- Main body of a robot joint: holds the motor's stator and ties the front, the rear bearing carrier and the cover together. Datum: front face, z = 0, rearward positive.
- Front plate: carries the shaft's front bearing; 53.99 mm spigot, 1.5 long, hollowed 1 mm deep over the coils; eight M2.5 screws at radius 32 from 0 degrees, entering 8.5 mm; 2 mm dowel at 102 degrees, 4 deep.
- Stator: 49.96 mm across, bonded, stack from z = 5.2 to 13.8; coils 48.8 mm across from z = 1.5 to 17.5; leads at 0 degrees.
- Carrier: 59.99 mm across, with a shield ahead of it that seats at z = 18.5; four M2.5 screws at radius 27.5 from 22.5 degrees, entering 4.5 mm; 2 mm dowel at 135 degrees, 3 deep.
- Cover: 70 mm across, face at z = 34; four M2 screws at radius 32 from 45 degrees, entering 4 mm; 2 mm dowel at 90 degrees, 3 deep.
- It sheds part of 19 W to room air. Outside limit 80 mm.
- 1,500 wanted yearly.

Stator and rear bearing must share one axis, so the 50 mm stator seat and the 60 mm carrier bore are turned in the same chucking. The shaft's front bearing needs that axis too: the 54 mm recess, cut from the front in a second chucking, is trued to the 60 mm bore within 0.025 mm. Recess and carrier bore are H6 after anodising, as the spigots have only 0.01 mm of play. Aluminium tube saves boring out solid bar and conducts the motor's heat; it is anodised black.

The stator slides in from the rear against a shoulder 0.5 mm high and 1 mm long, which fixes its place. Two grooves in the seat, 0.2 mm deep, hold adhesive. Ahead of the shoulder the bore opens to 51 mm to clear the coils. A drilled spot on the rear step shows where the leads belong.

Eleven outside grooves, 1.5 mm wide at a 2.5 mm pitch, add nearly half to the outside surface, but little cooling in still air, whose warm film is some 4 mm thick and bridges them. They are only 0.75 mm deep, since that leaves 1 mm of wall over the long M2.5 threads. The last 7.5 mm stay plain round the cover's threads. The grooves should be left out: a plain outside cools nearly as well and saves eleven cuts, for 7 g more weight.

CAD program (CadQuery, mm):

```python
"""Finned housing."""

import math
import cadquery as cq

BODY_D = 70
EDGE = 0.2
LEAD_IN = 0.3
PITCH = {2: 0.4, 2.5: 0.45, 3: 0.5}
TAP_RUN_OUT = 1.2
DOWEL_D = 2
DOWEL_DRILL = 1.9
REAM_RUN_OUT = 0.7
FLANGE_T = 6
BOLT_R = 32  # screws and dowels of the front plate and the cover
FLANGE_SCREWS = (BOLT_R, 8, 0)
STACK_DOWEL = (BOLT_R, 1, 102)
OUTER_RING_W = 9
BRIM_T = 2
GROOVES, FIN_PITCH, GROOVE_W = 12, 2.5, 1.5
GROOVE_D = 68.5  # leaves a wall of 1 over the flange screws' threads
HOUSING_L = 34
PLATE_SPIGOT_D = 54
PLATE_RECESS_DEPTH = 1.7
COIL_ROOM = 1
COIL_ROOM_D = 51
STATOR_STOP_BORE, STATOR_STOP_L, REAR_BORE, STEP_Z = 49, 1, 60, 18.5
LEAD_MARK, LEAD_MARK_D = (26.5, 1, 0), 1.2  # the stator is bonded with the middle of its leads at this spot
GLUE_GROOVES, GLUE_GROOVE_W, GLUE_GROOVE_D = (7, 10.5), 1.5, 50.4
FLANGE_THREAD_DEPTH, REAR_THREAD_DEPTH, STACK_DOWEL_DEPTH = 9.2, 5.2, 4
SHORT_DOWEL_DEPTH = 3
STATOR_D = 50
STACK_L = 8.6
WINDING_L = 16
CARRIER_R = 27.5
CARRIER_SCREWS, CARRIER_DOWEL = (CARRIER_R, 4, 22.5), (CARRIER_R, 1, 135)
COVER_SCREWS = (BOLT_R, 4, 45)
COVER_DOWEL = (BOLT_R, 1, 90)
BRIM_AT = FLANGE_T + OUTER_RING_W
PLATE_AT = BRIM_AT + BRIM_T
HOUSING_AT = PLATE_AT + FIN_PITCH
SHIELD_AT = HOUSING_AT + STEP_Z
MOTOR_AT = SHIELD_AT - COIL_ROOM - WINDING_L / 2
STATOR_SHOULDER_Z = MOTOR_AT - STACK_L / 2 - HOUSING_AT
HOUSING_GROOVES = [k * FIN_PITCH for k in range(GROOVES - 1)]  # the front plate has the first of the twelve
HOUSING_OUTSIDE = [(BODY_D, 0), (BODY_D, HOUSING_L, EDGE)]
HOUSING_INSIDE = [
    (PLATE_SPIGOT_D, 0, LEAD_IN), (PLATE_SPIGOT_D, PLATE_RECESS_DEPTH),
    (COIL_ROOM_D, PLATE_RECESS_DEPTH), (COIL_ROOM_D, STATOR_SHOULDER_Z - STATOR_STOP_L),
    (STATOR_STOP_BORE, STATOR_SHOULDER_Z - STATOR_STOP_L), (STATOR_STOP_BORE, STATOR_SHOULDER_Z, EDGE),
    (STATOR_D, STATOR_SHOULDER_Z), (STATOR_D, STEP_Z, LEAD_IN), (REAR_BORE, STEP_Z), (REAR_BORE, HOUSING_L, LEAD_IN)]


def chamfered(profile):
    """The corners (diameter, z) of a closed profile, with its chamfers cut."""
    corners = []
    for k, (d, z, *size) in enumerate(profile):
        if not size:
            corners.append((d, z))
            continue
        for other in (profile[k - 1], profile[(k + 1) % len(profile)]):
            share = size[0] / math.hypot((other[0] - d) / 2, other[1] - z)
            corners.append((d + (other[0] - d) * share, z + (other[1] - z) * share))
    return corners


def half_section(outside, inside):
    """The sketch that a turned piece is revolved from."""
    points = [(d / 2, z) for d, z in chamfered(outside + inside[::-1])]
    return cq.Workplane("XZ").polyline(points).close()


def annulus(d, bore, z, width):
    return cq.Workplane("XY", origin=(0, 0, z)).circle(d / 2).circle(bore / 2).extrude(width)


def places(circle, z):
    radius, count, start = circle
    return cq.Workplane("XY", origin=(0, 0, z)).polarArray(radius, start, 360, count)


def drill(part, circle, d, z, depth):
    """Holes to a depth on either side of z, so that they enter from a front or a rear face."""
    return part.cut(places(circle, z).circle(d / 2).extrude(depth, both=True))


def tap_blind(part, circle, size, z, depth):
    part = drill(part, circle, size, z, depth)
    return drill(part, circle, size - PITCH[size], z, depth + TAP_RUN_OUT)


def ream_blind(part, circle, z, depth):
    part = drill(part, circle, DOWEL_D, z, depth)
    return drill(part, circle, DOWEL_DRILL, z, depth + REAM_RUN_OUT)


housing = half_section(HOUSING_OUTSIDE, HOUSING_INSIDE).revolve(360, (0, 0, 0), (0, 1, 0))
for z in HOUSING_GROOVES:
    housing = housing.cut(annulus(BODY_D, GROOVE_D, z, GROOVE_W))
for z in GLUE_GROOVES:
    housing = housing.cut(annulus(GLUE_GROOVE_D, STATOR_STOP_BORE, z, GLUE_GROOVE_W))

mark = cq.Solid.makeCone(
    LEAD_MARK_D / 2, 0, LEAD_MARK_D / 2, pnt=cq.Vector(0, 0, 0), dir=cq.Vector(0, 0, -1))
housing = housing.cut(places(LEAD_MARK, STEP_Z).eachpoint(lambda loc: mark.moved(loc), True))

housing = tap_blind(housing, FLANGE_SCREWS, 2.5, 0, FLANGE_THREAD_DEPTH)
housing = tap_blind(housing, CARRIER_SCREWS, 2.5, STEP_Z, REAR_THREAD_DEPTH)
housing = tap_blind(housing, COVER_SCREWS, 2, HOUSING_L, REAR_THREAD_DEPTH)
housing = ream_blind(housing, STACK_DOWEL, 0, STACK_DOWEL_DEPTH)
housing = ream_blind(housing, CARRIER_DOWEL, STEP_Z, SHORT_DOWEL_DEPTH)
housing = ream_blind(housing, COVER_DOWEL, HOUSING_L, SHORT_DOWEL_DEPTH)

result = housing
```
